This part carries low-voltage units above high-voltage boards, screens them, and takes the lifting load from two handles to the floor. Dry, 5–40 °C; 500 a year. Datum in mm: case centre, front, bench.

- Floor: top z 10.5, M4 screws from below at (±170, 140/260). Walls at x ±178.5.
- Handles: bear on x ±160, M4 at y 195/235, z 184. Each lifts with 200 N, up to 26 mm outboard.
- Boards and capacitors: within x ±155, up to z 132.
- On top, at z 205: supply, M3 (-143.5/-66.5, 136.5/253.5); control board, M3 (-35/65, 165/235); cable clips, M4 (-35, 132), (23, 132), (125, 133); earth stud, M4 (-35, 262).
- Underneath: resistor giving off 16 W, M4 (-35/115, 200). It needs earth and cooling through its seat.

One bridge can do all of this: a deck, two legs and two feet, from a single strip of 1.5 mm galvanised DX51D, 150 mm wide, laser cut and bent four times. The zinc needs no paint, so earth stud and resistor sit on bare metal, and the deck spreads the resistor's heat.

The legs' outer faces are the handles' seats. Over the leg's 150 mm, less two 5.4 mm nut holes, 200 N × 26 mm gives 100 MPa; mild steel yields at about 140 MPa. A proof load must confirm that the load spreads so far.

The feet turn outward, because inward they would run into the boards. They are 17 mm wide and end 1.5 mm from the wall. The pull on each foot, 200 N at 10.75 mm from the leg, bends it to 38 MPa. M4 screws enter clinch nuts, since 1.5 mm of steel holds only two turns of M4. All bends have 1.5 mm inside radius.

The model, in build123d:

```python
"""Frame."""

from math import radians, tan
from build123d import *

DEEP = 320
WALL = 4
DRAFT = 0.5  # degrees that the case's rear panel leans in; the frame stands square
LEAN = tan(radians(DRAFT))
RIM_Z = 20
GRIP_X, GRIP_Y, GRIP_Z = 183, 215, 184
POCKET_DEEP = 23
GRIP_HOLES = [(-20, 0), (20, 0)]
GRIPS = [Plane((s * GRIP_X, GRIP_Y, GRIP_Z), x_dir=(0, s, 0), z_dir=(s, 0, 0)) for s in (1, -1)]
SHEET = 1.5
BEND_R = 1.5
FOOT_H = 9
FLOOR_Z = FOOT_H + SHEET
REAR = Plane((0, DEEP - WALL + (RIM_Z - FOOT_H) * LEAN, FOOT_H), x_dir=(-1, 0, 0), z_dir=(0, 1, LEAN))
INLET = (110, 150)
FAN = (8, 150)
JACK = (-120, 150)
EARTH = (65, 170)
FRAME_X, FRAME_Y, FRAME_L, FRAME_FOOT, DECK_Z = GRIP_X - POCKET_DEEP, 200, 150, 17, 205
FRAME_SCREWS = [(i * (FRAME_X + 10), FRAME_Y + j * 60) for i in (-1, 1) for j in (-1, 1)]
DECK_STUD = (-35, 262)
CLIP_SCREW = 13
CLIPS = [Pos(-48, 132, DECK_Z), Pos(10, 132, DECK_Z), Pos(125, 120, DECK_Z) * Rot(Z=90)]  # for 12 V, signals and output leads
M3_FREE = 3.4
M3_CLINCH = 4.2
M4_CLINCH = 5.4
M4_STUD = 4
SUPPLY = Pos(-105, 195, DECK_Z) * Rot(Z=90)
SUPPLY_HOLES = [(x, y) for x in (-58.5, 58.5) for y in (-38.5, 38.5)]
CONTROL_STANDOFF = 10
DUMP = Pos(40, FRAME_Y, DECK_Z - SHEET) * Rot(X=180)
DUMP_HOLES = [(-75, 0), (75, 0)]
CONTROL = Pos(-40, FRAME_Y - 40, DECK_Z - SHEET + CONTROL_STANDOFF)
CONTROL_HOLES = [(x, y) for x in (5, 105) for y in (5, 75)]
FLIP = Rot(X=180)


def spots(frame, points, z=0, turn=Rot()):
    """A place for each point of a plane or a board."""
    return [frame * Pos(x, y, z) * turn for x, y in points]


FRAME_NUTS = spots(Pos(Z=FLOOR_Z + SHEET), FRAME_SCREWS)
HANDLE_NUTS = [place for grip in GRIPS for place in spots(grip, GRIP_HOLES, -POCKET_DEEP - SHEET, FLIP)]
CONTROL_STANDOFFS = spots(CONTROL, CONTROL_HOLES, -CONTROL_STANDOFF)
AT_INLET, AT_FAN, AT_JACK, AT_EARTH = spots(REAR, [INLET]) + spots(REAR, [FAN, JACK], -SHEET) + spots(REAR, [EARTH], turn=FLIP)
STUDS = [AT_EARTH, Pos(*DECK_STUD, DECK_Z - SHEET)]  # earth the case and the frame, with a toothed washer for each lug
DUMP_STUDS = spots(DUMP, DUMP_HOLES, -SHEET)
CLIP_NUTS = [clip * Pos(CLIP_SCREW, 0, -SHEET) * FLIP for clip in CLIPS]

leg, toe, under = FRAME_X - SHEET, FRAME_X + FRAME_FOOT, DECK_Z - SHEET
bends = {(FRAME_X, DECK_Z): BEND_R + SHEET, (leg, under): BEND_R, (leg, FLOOR_Z): BEND_R + SHEET, (FRAME_X, FLOOR_Z + SHEET): BEND_R}
with BuildPart() as frame:
    with BuildSketch(Plane.XZ.offset(-FRAME_Y)) as section:
        Polygon((0, under), (leg, under), (leg, FLOOR_Z), (toe, FLOOR_Z), (toe, FLOOR_Z + SHEET), (FRAME_X, FLOOR_Z + SHEET), (FRAME_X, DECK_Z), (0, DECK_Z), align=None)
        for corner, radius in bends.items():
            fillet(section.vertices().sort_by_distance(corner)[0], radius)
        mirror(about=Plane.YZ)
    extrude(amount=FRAME_L / 2, both=True)
    fillet(frame.edges().filter_by(Axis.Z).filter_by(lambda e: e.length < 2 * SHEET), 3)
    for places, d in ((FRAME_NUTS + HANDLE_NUTS + CLIP_NUTS, M4_CLINCH), (spots(SUPPLY, SUPPLY_HOLES), M3_FREE),
                      (CONTROL_STANDOFFS, M3_CLINCH), (STUDS[1:] + DUMP_STUDS, M4_STUD)):
        with Locations(places):
            Cylinder(d / 2, 2 * SHEET, mode=Mode.SUBTRACT)

result = frame.part
```
